A gear motor closes a robot's gripper by turning this part, which draws a nut backward. Ten a year; splashed with rain.

Positions count forward from the rear bearing's support, in mm:
- Two thrust ball bearings, 6 x 12 x 4.5, stand against supports at 0 and 14.5. They take thrust both ways: 500 N when gripping, 900 N when the motor stalls at full opening.
- End play about 0.1, which is less than that of the motor's shaft, so that the shaft carries torque only.
- Motor shaft: 4 mm with a flat, ending at 9.
- A 6.5 mm bore surrounds the part from 14.5 to 29.
- The nut is brass, M6, threaded 14.5 deep from its rear face. That face travels from 30.3 (closed) to 36.5 (open).
- The grip must hold with the motor off.

Thrust must pass into the bearings in both directions, so the screw has a 10 mm collar between them. The bearings leave 5.5 mm, and the collar is 5.4 mm long, which gives the 0.1 mm of play.

Behind the collar a hollow 6 mm tail fits the rear bearing and slips over the motor's shaft with a 4.02 mm bore. The tail's wall is only 1 mm, too thin for a thread, so the M3 set screw sits in the collar, where there are 3 mm of metal.

Standard M6 x 1 is shallow enough to lock itself. The thread covers the last 16 mm and ends at 42.7. It has 12.4 mm in the nut when closed and 6.2 mm when open, and never reaches the bottom of the nut's thread. The relief behind it is 4.6 mm in diameter and sees 900 / 16.6 = 54 MPa. The weakest section is just ahead of the collar, where the motor shaft's bore ends: 900 / 15.6 = 58 MPa.

It is turned from 303 stainless, which machines well and does not rust.

CAD program (CadQuery, mm):

```python
"""Grip screw. Its hollow tail sits on the motor's shaft, and its collar holds the set screw. Z points forward from the fingers' pivots; the rear bearing's support lies at HEAD_X, Z = -71."""

import math
import cadquery as cq

FINGER_Y = 17
SLEEVE_X = (-166, -60)
HEAD_SPIGOT = 11
HEAD_FLANGE = 4
GRIP_MOTOR = dict(d=25, gear=23, can=27, encoder=12, shaft=4, out=12, boss=7, pcd=17, screw=3, deep=5, count=2)
HEAD_X = SLEEVE_X[1] - HEAD_SPIGOT
CRANK = 12
CRANK_ANGLE = 11
GRIP_LINK = 15
CRANK_PIN = (-CRANK * math.sin(math.radians(CRANK_ANGLE)), -CRANK * math.cos(math.radians(CRANK_ANGLE)))
NUT_PIN = (CRANK_PIN[0] - GRIP_LINK, FINGER_Y + CRANK_PIN[1])
GRIP_NUT = (27, 18.5)
NUT_NOSE = 4
GRIP_SCREW_TIP = NUT_PIN[0] + NUT_NOSE - GRIP_NUT[0] + 12
THRUST_BALLS, GRIP_END_PLAY = (6, 12, 4.5), 0.1
GRIP_COLLAR_X = (HEAD_X + THRUST_BALLS[2] + GRIP_END_PLAY, SLEEVE_X[1] + HEAD_FLANGE - 0.5 - THRUST_BALLS[2])
GRIP_SCREW_TAIL, GRIP_SET_X = HEAD_X + 0.4, sum(GRIP_COLLAR_X) / 2

tail, (rear, front), tip = GRIP_SCREW_TAIL, GRIP_COLLAR_X, GRIP_SCREW_TIP
screw = (
    cq.Workplane("XZ")
    .polyline([
        (0, tail), (3 - 0.3, tail), (3, tail + 0.3),
        (3, rear), (5, rear), (5, front), (3, front),
        (3, tip - 18), (2.3, tip - 18), (2.3, tip - 16), (3, tip - 16),
        (3, tip - 0.8), (3 - 0.8, tip), (0, tip),
    ])
    .close()
    .revolve(360, (0, 0, 0), (0, 1, 0))
)
shaft_hole = cq.Workplane("XY", origin=(0, 0, tail)).circle((GRIP_MOTOR["shaft"] + 0.02) / 2).extrude(10)
set_hole = cq.Workplane("YZ", origin=(0, 0, GRIP_SET_X)).circle(3 / 2).extrude(6)

result = screw.cut(shaft_hole).cut(set_hole)
```
